A hollow pusher for a juicer's hopper is open at the top; this part closes it, keeps juice out and gives the palm a comfortable surface for a 50 N push. The pusher ends in a rim 80.8 mm across and 2 mm thick, with an opening of 75.8 mm, and narrows below the rim. Fully down, the pusher's top stands only 9.5 mm above the hopper's edge, which nothing may touch. The part must stay on in use and in the sink, at 60 °C. Yearly need: 100,000.

A snap-on PP cover needs no glue or second operation. Its skirt fits round the rim with 0.1 mm a side, and a bead reaches 0.5 mm under the rim. Snapping on stretches the skirt by 0.5 / 40 = 1.25 %, which PP takes easily; the same flexibility lets the bead strip off the mould's core without a slide, at 0.6 / 40 = 1.5 %. An upper face square to the pull would catch on the core and tear, so that face slopes at 45°, from the bead's tip 2.7 mm below the seat to the skirt's wall 2.1 mm below it; it still clears the rim and reaches 0.5 mm under it.

The top is domed by 5 mm, so the palm's load runs outward to a flat seat on the pusher's rim. The wall is 1.8 mm at the crown and about 2.6 mm beside the seat, and the outer edge is rounded by 1 mm for the hand.

The skirt hangs 3.8 mm down, enough to carry the bead below the 2 mm rim, and stays 5.7 mm above the hopper's edge. Overall the lid is 84.8 mm across.

CAD program (CadQuery, mm):

```python
"""Pusher lid."""

import math

import cadquery as cq

PLAY = 0.2
PUSHER_H = 61
PUSHER_WALL = 1.8
PUSHER_RIM = 40.4
PUSHER_FLARE = [(21.3, 0, 1.5), (21.5, 22, 35), (39, 59)]
LID_R, LID_DOME, LID_SKIRT = 42.4, 5, 3.8
LID_BEAD = 0.5  # snaps under the pusher's rim


def dome_height(rim, x):
    """Height above the rim, at x, of a dome that is level at its top."""
    radius = (rim**2 + LID_DOME**2) / (2 * LID_DOME)
    return LID_DOME - radius + math.sqrt(radius**2 - x**2)


w, inner, under = PUSHER_WALL, PUSHER_RIM + 0.1, PUSHER_FLARE[2][1] - PUSHER_H
crown, ceiling = LID_R - 0.1, inner - 2

lid = (
    cq.Workplane("XZ")
    .moveTo(0, w + LID_DOME)
    .threePointArc((crown / 2, w + dome_height(crown, crown / 2)), (crown, w))
    .lineTo(LID_R, -LID_SKIRT)
    .lineTo(inner, -LID_SKIRT)
    .lineTo(PUSHER_RIM - LID_BEAD, under - 0.7)
    .lineTo(inner, under - PLAY / 2)  # the bead's back slopes at 45°, to strip off the mould's core
    .lineTo(inner, 0)
    .lineTo(ceiling, 0)
    .threePointArc((ceiling / 2, dome_height(ceiling, ceiling / 2)), (0, LID_DOME))
    .close()
    .revolve(360, (0, 0, 0), (0, 1, 0))
    .edges(cq.selectors.NearestToPointSelector((0, 0, w)))
    .fillet(1)
)

result = lid
```
